- Two of these hang a drone's pod under its wing, one each side of the centre.
- Datum: the wing's leading edge and chord plane; aft, then up.
- Main spar: a carbon box 60 mm wide and 30 mm high, centred at 90, +4. It passes through.
- Rear spar: a 10 mm round carbon tube at 165, +5. Servo leads pass in a 9.8 mm tube at 132, +4.
- Below lies a square tube, 25 mm wide, with its top at -16. M6 × 35 screws come up through it at 25 and 145, and stand 8.4 mm proud.
- The cover above leaves room up to about +26 over the main spar.
- Load: 420 N downward on each at 5 g, acting about 300 mm ahead of the datum.
- The pod comes off for transport.
- 60 a year.

The block surrounds both spars, which gives it a bond on all sides, and must take threads that are used again and again. Aluminium 6061 plate, 12 mm thick, gives the M6 threads 3 mm of metal on each side. The outline is laser-cut, then the spar seats are milled to fit.

The box seat is 60.2 × 30.2 mm with 4 mm corners. The block closes over it with 3.9 mm of metal, and 4.9 mm remains below. At 5 g the load acts 390 mm ahead of the box's centre and twists the block with 164 N m. The bond round the box takes this at 164,000 / (2 × 60 × 30 × 12) = 3.8 MPa in shear, and needs a proof load.

The foot runs from 14 to 178 mm, past both screws. Threads are 12 mm deep, so a screw that enters by 8.4 mm never bottoms. The rear screw's hole ends between the lead tube and the rear spar, with about 6 mm of metal towards the first and 13 mm towards the second. The top slopes down at both ends, which saves weight under the cover.

The part in OpenSCAD (millimetres):

```openscad
// Wing block. Takes both spars, and is bolted to one of the pod's bearers.

$fn = 96;
eps = 0.01;

PLAY = 0.2;  // on the diameter of a bonded seat
SPAR_Y = 75;
SPAR_Z = 4;
CENTRE_SPAR = [30, 25.2];
BOX_W = 60;  // the centre spar is a torsion box of this width, since it ties the booms to the pod; the outer wings enter along its front web
BOX_Y = [SPAR_Y - CENTRE_SPAR[0] / 2, SPAR_Y - CENTRE_SPAR[0] / 2 + BOX_W];
BOX_MID = (BOX_Y[0] + BOX_Y[1]) / 2;
BOX_R = 4;
REAR_Y = 165;
REAR_Z = 5;
REAR_SPAR = [10, 8.1];  // round carbon tube
CONDUIT_Y = 132;  // the servo leads' way behind the main spar
CONDUIT_D = 10;
BEARER_TOP = -16;
BLOCK_T = 12;
BLOCK_Y = [14, 178];
WING_BOLTS = [25, 145];

// Rounds the outer corners of a profile.
module rounded(r) {
    offset(r = r) offset(delta = -r) children();
}

// The centre spar's seat, in its place in the block's plane.
module box_seat() {
    translate([BOX_MID, SPAR_Z])
        rounded(BOX_R)
            square([BOX_W + PLAY, CENTRE_SPAR[0] + PLAY], center = true);
}

BLOCK_TAP = 12;  // depth of the M6 threads
BLOCK_OUTLINE = [
    [BLOCK_Y[0], BEARER_TOP],
    [BLOCK_Y[1], BEARER_TOP],
    [BLOCK_Y[1], 15],
    [BOX_Y[1] + 5, 23],
    [BOX_Y[0] - 5, 23],
    [BLOCK_Y[0], 6]
];

module plan() {
    difference() {
        rounded(3) polygon(BLOCK_OUTLINE);
        box_seat();
        translate([REAR_Y, REAR_Z]) circle(d = REAR_SPAR[0] + PLAY);
        translate([CONDUIT_Y, SPAR_Z]) circle(d = CONDUIT_D);
    }
}

// M6 thread with its tap drill running on, up from the bearer.
module bolt_hole() {
    rotate([-90, 0, 0])
        translate([0, 0, -eps]) {
            cylinder(d = 6, h = BLOCK_TAP + eps);
            cylinder(d = 5, h = BLOCK_TAP + 4 + eps);
        }
}

difference() {
    linear_extrude(height = BLOCK_T, center = true) plan();
    for (y = WING_BOLTS)
        translate([y, BEARER_TOP, 0]) bolt_hole();
}
```
